We need a closed duct that takes solder fume from a hose, through a filter, to a fan. It lies in a sheet-metal trough that also holds wiring, which the fume must not reach.

Datum: trough floor z 0, fan axis x 0, fan's inlet face y 0, y towards the hose, x to the right as seen from the hose end. The fan's axis is at z 34.5; its bore is 57 mm. Four M4 screws on a 50 mm square come through the fan and stand 5.5 mm out of its face; they are the duct's only fixing. The hose's 30 mm spigot rises 3 mm through the floor at x -14, y 86.5.

The filter is 62 wide, 65 high and 25 thick, with a foam rim and a cap 66 wide. It stands between y 23.5 and 48.5 and must lift out upwards. Free room: x from -35 to 35, where a cable's grommet stands in the floor, y to 108, z to 94. The fan pulls 400 Pa at most. Quantity: 200 a year.

Internal ledges, a slot in the roof and a closed body would take several moulded pieces with seams to seal. At 200 a year, powder-printed PA12 makes it in one piece without a tool.

The box is 66 x 105.5 x 67.5 mm with 2 mm walls. That is enough, since 400 Pa on the roof is under 3 N. The inside is 62 mm wide, as the filter is. Frames 2 mm thick and 3 mm high stand before and behind the filter, so its foam rim seals on them and air can't pass round it. The roof is open only over the filter, where its cap closes the slot.

The fan end is 8 mm thick, because it holds four 6 mm threaded inserts in 5 mm holes. The fan's screws set the position, and the spigot's hole has to slip over the tube. Powder printing alone can shift it by 0.3 mm over the 86.5 mm from the fan, so with a 30.4 mm hole, which leaves 0.2 mm all round, the box may not go on. The hole is therefore 32 mm, which leaves 1 mm all round; the running fan draws air in through that gap, so no fume comes out.

The model, in build123d:

```python
"""Filter box, drawn in the machine's frame: the brief's origin is at (-157, 360.5, 195.5), and its y runs towards -Y here."""

import math
from build123d import *

X, Y, Z = Vector(1, 0, 0), Vector(0, 1, 0), Vector(0, 0, 1)


def facing(at, z, x=None):
    return Location(Plane(Vector(at), x_dir=x, z_dir=z))


BASE_D = 400
SHEET = 1.5
BEAM_FRONT = 251
BEAM_Z = 194
TOWER_BACK = BASE_D - SHEET
FAN_AT = (-157, TOWER_BACK, 230)
FAN_T = 38
FAN_P = 50
FAN_BORE = 57
DUCT_W = 66
DUCT_WALL = 2
DUCT_END = 8
DUCT_LEDGE = 3
INSERT_D = 5
DUCT_X, DUCT_Y, DUCT_Z = (FAN_AT[0] - DUCT_W / 2, FAN_AT[0] + DUCT_W / 2), (BEAM_FRONT + 4, TOWER_BACK - FAN_T), (BEAM_Z + SHEET, FAN_AT[2] + DUCT_W / 2)
FILTER_Y = (312, 337)
HOSE_TOP = (-171, 274)
SPIGOT_D = 30
BRIDGE_T = 3


def outline(*corners):
    """A face through (x, y) corners; a third number rounds that corner."""
    face = Face(Wire.make_polygon([c[:2] for c in corners]))
    for x, y, *radius in corners:
        if radius:
            face = face.fillet_2d(radius[0], [face.vertices().sort_by_distance((x, y, 0))[0]])
    return face if face.normal_at().Z > 0 else -face


def oblong(xs, ys, *radius):
    return outline(*[(x, y, *radius) for x, y in ((xs[0], ys[0]), (xs[1], ys[0]), (xs[1], ys[1]), (xs[0], ys[1]))])


def span(face, axis, ends, mode=Mode.ADD):
    """Extrudes a face drawn in (y, z), (x, z) or (x, y) along x, y or z from one coordinate to another."""
    plane, way = {"x": (Plane.YZ.offset(ends[0]), X), "y": (Plane.XZ.offset(-ends[0]), Y), "z": (Plane.XY.offset(ends[0]), Z)}[axis]
    extrude(plane * face, amount=abs(ends[1] - ends[0]), dir=way * math.copysign(1, ends[1] - ends[0]), mode=mode)


def pierce(d, *places):
    """Round holes through a sheet, along the z of each place."""
    with Locations(*places):
        Cylinder(d / 2, 2.2 * BRIDGE_T, mode=Mode.SUBTRACT)


FAN = facing(FAN_AT, -Y, Z)


def inset(ends, by):
    return ends[0] + by, ends[1] - by


room = inset(DUCT_X, DUCT_WALL), inset(DUCT_Z, DUCT_WALL)
with BuildPart() as box:
    span(oblong(DUCT_X, DUCT_Z, 1), "y", DUCT_Y)
    span(oblong(*room), "y", (DUCT_Y[0] + DUCT_WALL, DUCT_Y[1] - DUCT_END), Mode.SUBTRACT)
    span(oblong(*room), "y", inset(FILTER_Y, -DUCT_WALL))  # ledges that the filter seals on
    span(oblong(*[inset(ends, DUCT_LEDGE) for ends in room]), "y", inset(FILTER_Y, -DUCT_WALL), Mode.SUBTRACT)
    span(oblong(room[0], FILTER_Y), "z", (room[1][0], DUCT_Z[1]), Mode.SUBTRACT)
    with BuildSketch(FAN * Pos(0, 0, FAN_T)):
        Circle(FAN_BORE / 2)
        with GridLocations(FAN_P, FAN_P, 2, 2):
            Circle(INSERT_D / 2)
    extrude(amount=DUCT_END, mode=Mode.SUBTRACT)
    pierce(SPIGOT_D + 2, Pos(*HOSE_TOP, DUCT_Z[0]))  # 1 mm all round, as printing can shift the hole

result = box.part
```
